- Eight M8 cap screws bolt a cast aluminium robot arm to its shoulder gearbox. This part lies under their heads and keeps them from sinking into the casting.
- Datum: shoulder axis; z = 0 on the casting's face.
- Screws: evenly spaced on Ø42, heads 13 mm across and 8 mm high, holes in the casting 9 mm.
- Preload: 12.5 kN a screw. The casting yields at 165 MPa.
- The joint passes 96 N m at peak, reversing all day, by friction.
- Room: a round well of Ø58, closed by a lid whose underside is at z = 10.5.
- Clean and dry; 300 needed each year.

A bare head presses on π/4 × (13² − 9²) = 69 mm², which makes 181 MPa and exceeds what the casting bears. Loose washers hardly fit: at 16 mm across they would stand 0.07 mm apart and touch the well's wall. One ring under all eight heads solves both.

It is 2 mm thick. That spreads each load over roughly a 16 mm circle and brings the pressure down to an estimated 90 MPa. It also leaves 0.5 mm between the heads and the lid, so it could hardly be thicker. Hardened spring steel keeps so thin a ring from dishing.

The outside is 57 mm, for 0.5 mm of play in the well, and the hole is 27 mm. Both edges lie 1 mm beyond the heads. Eight 9 mm holes pass the screws. A flat ring with plain holes is a laser job.

The part in CadQuery (millimetres):

```python
"""J1 clamp ring."""

import cadquery as cq

CLEAR = {3: 3.4, 4: 4.5, 5: 5.5, 6: 6.6, 8: 9}
SHEET = 2
GEAR = {  # from the mounting face, +z toward the output
    1: dict(size=25, flange=107, body=86, pcd=96, bolts=8, length=36, output=63, register=67, teeth=63.5, hub=16, out_pcd=42, out_m=8, o_ring=77),
    2: dict(size=20, flange=93, body=72, pcd=82, bolts=6, length=28, output=53, register=56, teeth=50.8, hub=17.5, out_pcd=32, out_m=6, o_ring=64)}
CLAMP_RING = {1: (57, 27), 2: (46, 18)}  # they spread the output screws' load on the casting

j = 1

result = (
    cq.Workplane("XY")
    .circle(CLAMP_RING[j][0] / 2)
    .circle(CLAMP_RING[j][1] / 2)
    .extrude(SHEET)
    .cut(
        cq.Workplane("XY")
        .polarArray(GEAR[j]["out_pcd"] / 2, 0, 360, 8)
        .circle(CLEAR[GEAR[j]["out_m"]] / 2)
        .extrude(SHEET)
    )
)
```
